The star point of a 1000 kVA, 400 V dry transformer is made by joining three upright copper leads, each 80 mm wide and 10 mm thick, whose middles stand at -530, 0 and +530 mm and whose flat ends are level and in one plane. The part lies across the last 80 mm of these leads and stays on them for good; on its opposite face, centred at -650 mm and at the same height, it takes the palm of the neutral conductor, 80 x 80 mm with four M12 bolts 40 mm apart each way, which is undone whenever the transformer is changed and whose bolt heads lie on the leads' side. Each lead brings 1443 A at full load, the air is at up to 40 °C before the coils warm it, and 150 are needed a year.

Even with a balanced load and no neutral current, the stretch between two leads carries a full phase current, because the three currents only cancel where they meet. The section is therefore that of the leads: 1443 / (80 x 10) = 1.8 A/mm².

A straight copper bar does this, sawn to 1260 mm and drilled. It runs from the far edge of the third lead to the far edge of the neutral's palm. It is brazed to the leads, which need no holes there and leave no bolts to check.

Only the neutral joint comes apart, so the only holes are four of 13.5 mm at that end, 40 mm apart each way. The joint sits beside the first lead, not on it: 40 mm of plain bar between them keeps the back face free for the bolt heads.

CAD program (FreeCAD, mm):

```python
"""Star bar. Brazed across the three star leads."""

import FreeCAD as App
import Part
from FreeCAD import Vector

BAR_W = 80
BAR_T = 10
BAR_HOLES = (-20, 20)
LIMB_PITCH = 530
STAR_JOINT_X = -LIMB_PITCH - 120
Y = Vector(0, 1, 0)


def about(size, middle=0):
    """The two ends of a size that lies evenly about its middle."""
    return middle - size / 2, middle + size / 2


def lap(x, y, z):
    """The four holes of a joint between two 80 mm bars (DIN 43673)."""
    return [(x + a, y, z + b) for a in BAR_HOLES for b in BAR_HOLES]


def flat_bar(xs, zs, *groups):
    """A straight bar on edge; each group is a diameter and the (x, y, z) of its holes."""
    piece = Part.makeBox(xs[1] - xs[0], BAR_T, zs[1] - zs[0], Vector(xs[0], 0, zs[0]))
    for d, starts in groups:
        holes = [Part.makeCylinder(d / 2, BAR_T, Vector(*start), Y) for start in starts]
        piece = piece.cut(holes)
    return piece


result = flat_bar((STAR_JOINT_X - BAR_W / 2, LIMB_PITCH + BAR_W / 2), about(BAR_W), (13.5, lap(STAR_JOINT_X, 0, 0)))
Part.show(result)
```
